A fitter looks at a drive's belts through a 15 mm round hole in its flat rear cover. This part closes the hole between checks.

- Two M3 threads lie at (11, −0.5) and (3.5, 11.5) from the hole's centre.
- A motor stands on the same face; its nearest corner is 10.8 mm from the hole's centre.
- The cover's edge is 4.5 mm beyond the first thread.
- It keeps out fingers, tools and grains over 1 mm. No pressure, no liquid.
- It comes off and on with a hex key, many times over the drive's life.
- 1,000 a year.

Nothing loads this part, so it is a flat piece of 1 mm stainless sheet, laser-cut in one pass with no bend and no coating to wear off under the screw heads. It is then tumbled, as the laser leaves sharp edges and burrs that would cut the fitter's fingers and hold the sheet off the cover.

The outline wraps three circles. A 19 mm one covers the hole with 2 mm of overlap all round and stays 1.3 mm clear of the motor's corner. Two 7 mm ears surround the screws, and the outer one ends 1 mm inside the cover's edge. Straight tangents join them, so there are no inner corners.

The holes are 3.4 mm, the usual clearance for M3, which takes up the scatter of the two threads. The sheet lies flat on the cover's rear face, so it needs no seat there.

The part in CadQuery (millimetres):

```python
"""Hatch lid. The origin is on the drive's axis, and the hole's centre lies at HATCH; z = 0 is the cover's rear face."""

from math import acos, atan2, cos, degrees, dist, radians, sin
import cadquery as cq

CLEARANCE_HOLE = {2.5: 2.9, 3: 3.4, 4: 4.5}
HATCH = (26, -1.5)
HATCH_HOLES = [(37, -2), (29.5, 10)]
HATCH_M = 3
HATCH_LID_D, HATCH_EAR_D, HATCH_LID_T = 19, 7, 1


def polar(radius, angle):
    return radius * cos(radians(angle)), radius * sin(radians(angle))


def beside(place, radius, angle):
    return tuple(a + b for a, b in zip(place, polar(radius, angle)))


def span_angles(circles):
    """A loop runs anticlockwise round circles (centre, diameter): the way outward from the span that leaves each."""
    return [degrees(atan2(b[1] - a[1], b[0] - a[0]) - acos((d - e) / 2 / dist(a, b))) for (a, d), (b, e) in zip(circles, circles[1:] + circles[:1])]


def loop(*circles):
    """The outline of a band round circles (centre, diameter), given anticlockwise."""
    angles = span_angles(circles)
    area = cq.Workplane("XY")
    for k, (centre, d) in enumerate(circles):
        wrap = (angles[k] - angles[k - 1]) % 360
        start, middle, end = [beside(centre, d / 2, angles[k] - wrap * part) for part in (1, 0.5, 0)]
        area = area.lineTo(*start) if k else area.moveTo(*start)
        area = area.threePointArc(middle, end)
    return area.close()


outline = loop((HATCH, HATCH_LID_D), *[(place, HATCH_EAR_D) for place in HATCH_HOLES])
lid = (
    outline.extrude(HATCH_LID_T)
    .faces(">Z")
    .workplane(origin=(0, 0, 0))
    .pushPoints(HATCH_HOLES)
    .hole(CLEARANCE_HOLE[HATCH_M])
)

result = lid
```
